- Closes one end of the axle in a prosthetic knee, and keeps axle and fork together sideways.
- The axle is 22 mm across, with an M8 thread 14.5 mm deep in each end.
- A loose 4 mm pin lies along the axle, 7 mm off its centre, and must not come out.
- The fork's cheek has a recess of 25.3 mm round the axle's end, 1.5 mm deep from the outer face to the seat.
- A cosmetic cover lies over the knee: nothing sharp, and no more than 2 mm proud of the cheek.
- Side load: about 200 N, from 1,200 N on a leg that leans by 10°. The part turns with axle and fork, so nothing rubs under it.
- Removed for service with a hexagon key.
- 600 a year, exposed to sweat.

A standard M8 screw has too small a head to hold the cheek and cover the pin, and its head is too tall for the cover. This one has a flat head of 25 mm, which reaches past the 22 mm axle and fits the recess.

The head's rim is 1.5 mm thick, so it ends flush with the cheek. A shallow bevel rises another 0.9 mm toward the middle and gives the 4 mm hexagon its depth without an edge that could cut the cover.

Two hundred newtons are little for M8. The shank is 12 mm long and ends before the thread does. A 6.4 mm neck under the head lets the threading tool run out, so that the head seats flat.

It is turned from 42CrMo4, which keeps the shallow hexagon from rounding out; the socket is broached and the screw blackened. That finish gives little protection from sweat, so it is checked for rust at service.

The model, in FreeCAD:

```python
"""Axle screw."""

import math
import FreeCAD as App
import Part
from FreeCAD import Vector

axle_head_d = 25
axle_head_t = 2.4
axle_head_sunk = 1.5
axle_screw_l = 12
axle_key = 4


def tan(angle):
    return math.tan(math.radians(angle))


def lathe(points):
    """A round body from its half section (radius, length)."""
    section = [Vector(r, 0, z) for r, z in points]
    face = Part.Face(Part.makePolygon(section + section[:1]))
    return face.revolve(Vector(0, 0, 0), Vector(0, 0, 1), 360)


def drilled(d, depth):
    """A blind hole below z = 0 that ends in the drill's point."""
    return lathe([(0, 0), (d / 2, 0), (d / 2, -depth), (0, -depth - d / 2 / tan(59))])


def axle_screw_section():
    r = axle_head_d / 2
    return [(3.2, -axle_screw_l), (4, 0.8 - axle_screw_l), (4, -2.5), (3.2, -2.5), (3.2, 0), (r, 0), (r, axle_head_sunk), (r - 3, axle_head_t)]


part = lathe([(0, -axle_screw_l), *axle_screw_section(), (0, axle_head_t)])
part = part.cut(drilled(axle_key, axle_head_t + 0.8).translated(Vector(0, 0, axle_head_t)))

key_r = (axle_key / 2 + 0.02) / math.cos(math.radians(30))
corners = [Vector(key_r * math.cos(math.radians(60 * i)), key_r * math.sin(math.radians(60 * i)), axle_head_t) for i in range(6)]
key = Part.Face(Part.makePolygon(corners + corners[:1])).extrude(Vector(0, 0, -axle_head_t))
part = part.cut(key)

result = part
Part.show(result)
```
